Guard rods stand beside some web rollers, parallel to them and fixed at the rear only. This part ties a rod's free front end to the end of the roller's fixed axle.

Datum: the roller's axis at (0, 0), seen from the front.

- The axle ends in a flat, fixed face of 36 mm diameter, with an M8 thread in its middle.
- The rod is 16 mm in diameter, with its axis at (92, 17) and an M6 thread in its end. Both end faces lie in one plane.
- Some rollers need the mirrored arrangement, with the rod at (92, −17). One piece must serve both.
- Load: a hand pulling the rod's end with 100 N in any direction.
- It is wiped with solvent, and paint flakes must not reach the web.
- 60 a year.

Both faces lie in one plane, so a flat plate is enough, and turning it over gives the mirrored arrangement. I laser cut it from 6 mm stainless 304, then tumble and passivate it. There is no paint to flake.

A round eye of 28 mm radius covers the 36 mm axle face, with a 9 mm hole for the M8 screw. The leg is 22 mm wide and centred on the rod, so it covers the rod's end with 3 mm to spare on each side. It ends at x = 103. One edge of the leg runs tangent to the eye. The rod's hole is 6.6 mm.

The worst pull is along the rod, which bends the leg over its thin direction. Where the leg leaves the eye, about 65 mm from the load, this gives 6500 / (22 × 6² / 6) = 49 MPa, well below yield. The leg's free corners have 5 mm radii.

CAD program (CadQuery, mm):

```python
"""Guard hook."""

import math

import cadquery as cq

CHEEK_T = 6
HOOK_R = 28
HOOK_LEG = 22
HOOK_ROD = (92, 17)
CLEAR = {4: 4.5, 5: 5.5, 6: 6.6, 8: 9, 10: 11, 12: 13.5}  # ISO 273, medium


def guard_hook(eye, rods):
    end = HOOK_ROD[0] + HOOK_LEG / 2
    low = HOOK_R - HOOK_LEG
    return (
        cq.Workplane("XY")
        .moveTo(0, HOOK_R)
        .lineTo(end, HOOK_R)
        .lineTo(end, low)
        .lineTo(math.sqrt(HOOK_R**2 - low**2), low)
        .threePointArc((0, -HOOK_R), (0, HOOK_R))
        .close()
        .extrude(CHEEK_T / 2, both=True)
        .edges("|Z")
        .edges("not <X")
        .fillet(5)
        .faces(">Z")
        .workplane(origin=(0, 0, 0))
        .tag("cheek")
        .hole(eye)
        .workplaneFromTagged("cheek")
        .pushPoints(rods)
        .hole(CLEAR[6])
    )


result = guard_hook(CLEAR[8], [HOOK_ROD])
```
